A heavy robot arm stands on a hollow pedestal, and this piece joins the pedestal's walls to a concrete floor.

Datum: centre of the pedestal, x to the right, y forward.
- Two side walls, 10 mm thick, stand on it with outer faces at x = ±514, from y = -430 to 430.
- Two end walls, 10 mm thick, stand between them with outer faces at y = ±418.
- Eight M24 floor anchors hold it; a wrench must reach them from outside.
- Loads in a hard stop: 26 kN m of overturning in any direction, 15.3 kN m of twist about the vertical, 18 kN of weight.
- Floor space: 1,300 × 1,150 mm.
- Workshop floor with coolant.
- 800 a year.

The anchors have to sit outside the walls, so the sole becomes a rim round them: 1,168 × 1,000 mm, laser-cut from S235, which welds readily to the walls.

Four anchors stand at x = ±549, y = ±300 and four at x = ±380, y = ±465, in 26 mm holes. Overturning about the x axis pulls the outermost ones with 26 kN m × 465 / 1,225,000 mm² = 10 kN each. That force acts 47 mm from the end wall. On a strip 100 mm wide the 20 mm plate sees about 70 MPa; a 10 mm plate would see 280 MPa and yield.

Nothing loads the middle, so a window of 948 × 780 mm takes out some 116 kg. It leaves 30 mm of plate inside the side walls and 18 mm inside the end walls, so each wall stands on full metal. The outer corners are rounded to 30 mm.

The part in build123d (millimetres):

```python
"""Pedestal sole."""

import math
from collections import namedtuple
from build123d import *

CLINCH = {4: (5.4, 7.9, 2), 6: (8.7, 11, 4)}  # self-clinching nuts: hole, diameter, height
BEND_K = 0.43
Sheet = namedtuple("Sheet", "t outline holes taps nuts windows bends", defaults=((), (), (), (), ()))  # holes (x, y, d); taps and clinch nuts (x, y, M)


def corners(u, v, centre=(0, 0)):
    return tuple((centre[0] + a * u, centre[1] + b * v) for a, b in ((-1, -1), (1, -1), (1, 1), (-1, 1)))


def oblong(u0, u1, v0, v1, r=0):
    return (u0, v0, r), (u1, v0, r), (u1, v1, r), (u0, v1, r)


def outline(points):
    """The face inside corners (u, v) or (u, v, radius)."""
    spots, rim = [Vector(p[0], p[1]) for p in points], []
    for k, (point, here) in enumerate(zip(points, spots)):
        radius = point[2] if len(point) > 2 else 0
        a, b = (spots[k - 1] - here).normalized(), (spots[(k + 1) % len(spots)] - here).normalized()
        half = math.radians(a.get_angle(b)) / 2
        back = radius / math.tan(half)
        rim.append((here + a * back, here + (a + b).normalized() * (radius / math.sin(half) - radius), here + b * back) if radius else (here,))
    edges = []
    for corner, following in zip(rim, rim[1:] + rim[:1]):
        if len(corner) == 3:
            edges.append(Edge.make_three_point_arc(*corner))
        if (following[0] - corner[-1]).length > 1e-6:
            edges.append(Edge.make_line(corner[-1], following[0]))
    return Face(Wire(edges))


def pad(at, points, z0, z1, mode=Mode.ADD):
    extrude(at.offset(z0) * outline(points), z1 - z0, dir=at.z_dir, mode=mode)


def rods(at, spots, d, z0, z1):
    return [Solid.make_cylinder(d / 2, z1 - z0, Plane(at.from_local_coords((u, v, z0)), at.x_dir, at.z_dir)) for u, v in spots]


def pins(at, spots, d, z0, z1, mode=Mode.ADD):
    add(rods(at, spots, d, z0, z1), mode=mode)


def bend_radius(t):
    return 1.5 * t


def allowance(t, angle):
    return math.radians(abs(angle)) * (bend_radius(t) + BEND_K * t)


def bend_frame(bend):
    """In the flat: x runs across the bend toward the flap, y along it."""
    along = (Vector(bend.b) - Vector(bend.a)).normalized()
    return Plane(Vector(bend.a), (along.Y, -along.X, 0), (0, 0, 1))


def bend_axis(t, bend):
    height = t + bend_radius(t) if bend.angle > 0 else -bend_radius(t)
    return Axis((*bend.a, height), bend_frame(bend).y_dir * (-1 if bend.angle > 0 else 1))


def fold(sheet, spot):
    """The move that takes a spot of the flat to its place on the bent piece."""
    for bend in sheet.bends:
        local = bend_frame(bend).to_local_coords(Vector(spot[0], spot[1]))
        if local.X > 0 and -100 < local.Y < math.dist(bend.a, bend.b) + 100:
            axis = bend_axis(sheet.t, bend)
            back = bend_frame(bend).x_dir * -allowance(sheet.t, bend.angle)
            return Pos(axis.position) * Location((0, 0, 0), axis.direction, abs(bend.angle)) * Pos(back - axis.position)
    return Location()


def nut_holes(sheet):
    return [(x, y, CLINCH[size][0]) for x, y, size in sheet.nuts]


WALL_X = 514
WALL_Y = 430
SOLE_T, SOLE_RIM = 20, 70
PEDESTAL_SOLE = Sheet(SOLE_T, oblong(-WALL_X - SOLE_RIM, WALL_X + SOLE_RIM, -WALL_Y - SOLE_RIM, WALL_Y + SOLE_RIM, 30),
                      holes=[(*spot, 26) for spot in corners(WALL_X + SOLE_RIM / 2, 300) + corners(380, WALL_Y + SOLE_RIM / 2)],
                      windows=[oblong(40 - WALL_X, WALL_X - 40, 40 - WALL_Y, WALL_Y - 40, 40)])
sheet = PEDESTAL_SOLE

with BuildPart() as blank:
    pad(Plane.XY, sheet.outline, 0, sheet.t)
    for window in sheet.windows:
        pad(Plane.XY, window, 0, sheet.t, Mode.SUBTRACT)
    for x, y, d in (*sheet.holes, *sheet.taps, *nut_holes(sheet)):
        pins(Plane.XY, [(x, y)], d, 0, sheet.t, Mode.SUBTRACT)
    for bend in sheet.bends:
        pad(bend_frame(bend), oblong(0, allowance(sheet.t, bend.angle), 0, math.dist(bend.a, bend.b)), 0, sheet.t, Mode.SUBTRACT)
with BuildPart() as piece:
    add([fold(sheet, tuple(panel.center())) * panel for panel in blank.solids()])
    for bend in sheet.bends:
        frame = bend_frame(bend)
        edge = Plane(frame.origin, frame.y_dir, frame.x_dir) * outline(oblong(0, math.dist(bend.a, bend.b), 0, sheet.t))
        revolve(edge, bend_axis(sheet.t, bend), abs(bend.angle))

result = piece.part
```
